A plastic cover closes the electronics of an outdoor cleaning robot. The joint must keep out dust and water jets, although the cover's screws stand in open wells.

- The cover's edge is a 568 × 368 mm rectangle with 12 mm corner radii. Its wall is 2.9 mm thick.
- It sits over a flat metal rim. Shouldered screws set the gap at 2 mm.
- Twelve screws stand 12 mm in from the edge. From one corner, they lie at 68, 266 and 497 mm along each long side, and at 50, 184 and 318 mm along each short side.
- Each well has a 7 mm slot in its floor, open outward, through which rain must drain. The floor is level with the cover's edge, 17 mm wide, and reaches 23.5 mm in from that edge.
- The rim is at least 19 mm wide at the screws. Their threads pass through it, on the long sides into the electronics' space; a nylon patch on each screw seals them.
- Parts reach 65 °C; the cover comes off for service.
- 300 a year.

A plain ring outside the screws would trap the wells' water inside the seal. I lead the seal behind each screw, so every well counts as outdoors.

The sheet is 3 mm closed-cell EPDM foam, squeezed by a third to the 2 mm gap; open cells would let water through. Its adhesive back holds it on the rim when the cover comes off. Along the edge it is a 5.5 mm band, flush with the cover outside and 2.6 mm wider than its wall inside. If the cover shifts inward by up to 2.6 mm, its whole wall stays on foam; outward, the screws' 1 mm of play leaves 1.9 mm of wall on it. The foam must be stuck flush with the rim's edge, as any error inward comes off that. At each screw a tab 21 mm wide reaches 19 mm in, the rim's least width. A 7 mm notch runs from the outer edge past the screw and matches the slot in the well's floor. That leaves 7 mm of foam at each side, 5 mm of it under the well's floor, and 3.5 mm behind.

The whole outline is cut in one stroke on a steel-rule die. One closed piece has no butt joints to leak, and the die repeats all twelve notches in place.

The part in build123d (millimetres):

```python
"""Gasket. The corner from which the screws are measured lies at x = -275, y = -184; z = 0 lies on the rim."""

from build123d import *

SIDES = RIGHT, LEFT = (-1, 1)
RIM_OPENING = (-235, 233, 165)
COVER_X0 = -275
COVER_X1 = 293
COVER_Y = 184
COVER_CORNER = 12
WELL_INSET = 12
WELL_X = (-207, -9, 222)
WELL_Y = (-134, 0, 134)
SHOULDER_D = 5
FORK_W = SHOULDER_D + 2  # the cover grows 1 mm further than the rim at each end over 50 K
GASKET_W, GASKET_T, GASKET_TAB = 5.5, 3, 21  # squeezed by a third; it loops behind each screw, so that the wells drain outward
X, Y, Z = Vector(1, 0, 0), Vector(0, 1, 0), Vector(0, 0, 1)


def at(point, axis=Z, across=None):
    """A place at point whose z lies along axis."""
    axis = Vector(axis)
    return Location(Plane(origin=point, z_dir=axis, x_dir=across or (Y if abs(axis.X) > 0.9 else X)))


WELLS = ([(x, s * (COVER_Y - WELL_INSET), (0, s)) for s in SIDES for x in WELL_X]
         + [(x, y, (s, 0)) for x, s in ((COVER_X0 + WELL_INSET, -1), (COVER_X1 - WELL_INSET, 1)) for y in WELL_Y])  # x, y and the way outward


def cover_plan(inset, z=0, radius=None):
    """The cover's outline, drawn in by inset."""
    with BuildSketch(Plane.XY.offset(z)) as plan:
        with Locations(((COVER_X0 + COVER_X1) / 2, 0)):
            RectangleRounded(COVER_X1 - COVER_X0 - 2 * inset, 2 * (COVER_Y - inset), radius or COVER_CORNER - inset)
    return plan.sketch


screws = [at((x, y, 0), Z, way) for x, y, way in WELLS]
tab = COVER_Y - RIM_OPENING[2]  # from the cover's edge to the rim's opening
with BuildPart() as gasket:
    with BuildSketch():
        add(cover_plan(0))
        add(cover_plan(GASKET_W), mode=Mode.SUBTRACT)
        with Locations(*[p * Pos(WELL_INSET - tab / 2, 0) for p in screws]):
            RectangleRounded(tab, GASKET_TAB, 3)
        with Locations(*[p * Pos(WELL_INSET - FORK_W / 2, 0) for p in screws]):
            RectangleRounded(2 * WELL_INSET, FORK_W, 3, mode=Mode.SUBTRACT)  # drain
    extrude(amount=GASKET_T)

result = gasket.part
```
